Needed: 20 floats a year that hang under an underwater vehicle's cage, lift at least 13 kg in fresh water and survive 5 MPa. The lift should act within 10 mm of the vehicle's centre of gravity, which lies 32 mm ahead of the float's middle.

Datum is the middle of the top face, y pointing aft. Two steel straps, 50 mm wide, bear on the top at y = ±215, with M8 bolts at x = ±172. A tube hoop leaves 752 mm of length, skid hangers leave 524 mm of width, and 90 mm is free below. Rub strips bolt on underneath with the same bolts, and to both ends with M6 screws at x = ±172, 28 mm below the top. Trim discs, 80 mm across, stack on M6 studs at (±170, -70) and (±170, 150). A cable with an 18 mm plug passes down at (-80, -110).

Foam that lifts must not crush: a subsea grade of 300 kg/m³ holds to 7 MPa. A block of 520 × 744 × 70 mm fits the space and, after all cuts, keeps about 21 L. That lifts 21 × 0.7 = 15 kg.

A plain block would lift at its middle. A well 460 × 98 mm and 56 deep near the stern takes foam away there. With the shallow well for the discs, 15 mm deep, it brings the lift to about 36 mm ahead of the middle.

Foam can't hold threads or bolt pressure. The M8 holes are 16.5 mm, to take stiff sleeves, and the M6 points are 12.2 mm holes, 25 deep, for bonded inserts. The wells drain through a 16.5 mm hole aft and the cable's 30 mm hole. The lower edge is bevelled by 26 mm. The router cuts the block from both sides, the four insert holes in the ends are drilled from there, and a sprayed coat closes the surface.

The two aft stud holes lie at y = 147, 3 mm ahead of the place given. At 150 the discs have no gap to the aft strap: their edge lies at 150 + 40 = 190 mm, and the strap's at 215 - 25 = 190 mm, so the second disc can catch on it. At 147 the gap is 3 mm. The trim hardly changes: nine discs of 0.28 kg in water, 3 mm further ahead, make 9 × 0.28 × 3 = 7.6 kg mm, as much as the float's 15 kg of lift makes in 0.5 mm.

The part in CadQuery (millimetres):

```python
"""Lower float, right way up. The origin is the middle of its underside, so the datum on the top face lies at z = 70."""

import cadquery as cq

SIDES = (1, -1)
STRAP_Y = 215
SLEEVE_D, SLEEVE_L = 16, 70
LOWER_X, LOWER_Y, LOWER_R, LOWER_BEVEL = 260, 372, 60, 26
LOWER_WELLS = [((0, 25), 440, 340, 15), ((0, 291), 460, 98, 56)]
WELL_R = 42
WELL_HOLE, WELL_HOLE_AT, DRAIN_AT = 30, (-80, -110), LOWER_WELLS[1][0]  # the first is the way for the skid's cable too
WEIGHT_STACKS = {(170, -70): 1, (-170, -70): 2, (170, 147): 3, (-170, 147): 6}  # level in fresh water without payload; the aft discs clear the strap by 3
STRIP_X = 172
STRIP_SCREW = 42
INSERT_D = 12
INSERT_DEEP = 25

LOWER_BOLTS = [(sx * STRIP_X, sy * STRAP_Y) for sx in SIDES for sy in SIDES]
SLEEVE_HOLE = SLEEVE_D + 0.5
INSERT_HOLE, WELL_FLOOR = INSERT_D + 0.2, SLEEVE_L - LOWER_WELLS[0][3]


def recess(at, width, length, depth):
    return (
        cq.Workplane("XY", origin=(*at, SLEEVE_L - depth))
        .rect(width, length)
        .extrude(depth)
        .edges("|Z")
        .fillet(WELL_R)
    )


slab = (
    cq.Workplane("XY")
    .rect(2 * LOWER_X, 2 * LOWER_Y)
    .extrude(SLEEVE_L)
    .edges("|Z")
    .fillet(LOWER_R)
    .faces("<Z")
    .edges()
    .chamfer(LOWER_BEVEL)
)
for well in LOWER_WELLS:
    slab = slab.cut(recess(*well))

slab = (
    slab.faces(">Z")
    .workplane(origin=(0, 0, 0))
    .pushPoints([*LOWER_BOLTS, DRAIN_AT])
    .hole(SLEEVE_HOLE)
    .faces(">Z")
    .workplane(origin=(0, 0, 0))
    .pushPoints([WELL_HOLE_AT])
    .hole(WELL_HOLE)
    .faces(">Z")
    .workplane(offset=WELL_FLOOR - SLEEVE_L, origin=(0, 0, 0))
    .pushPoints(list(WEIGHT_STACKS))
    .hole(INSERT_HOLE, INSERT_DEEP)
)
for end in (">Y", "<Y"):
    slab = (
        slab.faces(end)
        .workplane(origin=(0, 0, STRIP_SCREW))
        .pushPoints([(sx * STRIP_X, 0) for sx in SIDES])
        .hole(INSERT_HOLE, INSERT_DEEP)
    )

result = slab
```
